A 19 mm rubber-covered torch cable runs from an overhead feeder to a robot's wrist, and is held at the elbow by a steel eye. As the wrist moves, the cable slides back and forth through the eye and leaves it at changing angles, mostly on the wrist side. The bare laser-cut edge would soon cut it.

Line the eye. Its plate is 4 mm thick before paint, the hole is 24.2 mm in diameter and the eye is 32 mm across. There is free space on both sides. Allow 100 N of sideways pull from the cable, in either direction along it too. Some spatter and dust will arrive. A fitter must be able to replace the liner with hand tools when it wears. The cable unscrews from the torch with spanners; its end there is 19.6 mm across the corners of its hexagon, and the torch's handle comes off over it. We build 2,000 robots a year, with one eye on each.

The cable should slide without grease, and the liner should wear before the cable does. Acetal does both and turns quickly from bar. It will not survive heavy spatter, so I treat it as a cheap wearing part.

The body is 24 mm across, to drop into the 24.2 mm hole, with a 20 mm bore that gives the cable 1 mm of play. On the wrist side, a flange of 29 mm and 2.5 mm thick bears on the plate, and the bore flares to 24 mm to ease the cable round its steeper angles. The other end flares to 22 mm.

The body stands 3.9 mm beyond the plate and has a groove there for a standard 24 mm circlip. That holds it against pull either way and comes off with pliers. The bush is a closed ring, so the fitter first unscrews the cable from the torch, takes the handle off it and draws it out of the bore, which its end passes with 0.4 mm to spare. The wall is 2 mm, and 1.45 mm under the groove. The steel eye backs it within the plate. Beyond the plate the wall under the groove carries the cable's 100 N by itself, with about 2 MPa of shear and under 1 MPa of bending, which is little for acetal.

The groove is 1.7 mm wide, which leaves 4.5 mm for the plate. The circlip's usual 1.3 mm would leave 4.1 mm, but 4 mm sheet may run 0.2 mm over, and paint adds about 0.1 mm. At 4.3 mm of plate the circlip would not go in.

The model, in OpenSCAD:

```openscad
// Guide bush.

$fn = 96;
eps = 0.01;

TORCH_CABLE_D = 19;
GUIDE_T = 4;
GUIDE_BORE = TORCH_CABLE_D + 1;
GUIDE_SEAT = 24;
CIRCLIP = [22.9, 29, 1.2];  // groove diameter, outside diameter, thickness

start = -2.5;
end = GUIDE_T + 3.9;
edge = 0.3;  // chamfer on the square edges

// Half section of the bush: x is the radius, y the height.
module half_section() {
    flange_r = CIRCLIP[1] / 2;
    seat_r = GUIDE_SEAT / 2;
    bore_r = GUIDE_BORE / 2;
    polygon([
        // outside, upwards
        [flange_r - edge, start],
        [flange_r, start + edge],
        [flange_r, -edge],
        [flange_r - edge, 0],
        [seat_r, 0],
        [seat_r, end - edge],
        [seat_r - edge, end],
        // bore, downwards, flared at both ends
        [bore_r + 1, end],
        [bore_r, end - 2],
        [bore_r, 1],
        [bore_r + 2, start]
    ]);
}

module groove(d, z0, z1) {
    translate([d / 2, z0])
        square([(GUIDE_SEAT - d) / 2 + eps, z1 - z0]);
}

// the torch cable slides through it as the wrist draws on the overhead loop
module bush() {
    rotate_extrude()
        difference() {
            half_section();
            groove(CIRCLIP[0], GUIDE_T, GUIDE_T + CIRCLIP[2] + 0.5);  // wider than the circlip by 0.5, for thick sheet and its paint
        }
}

bush();
```
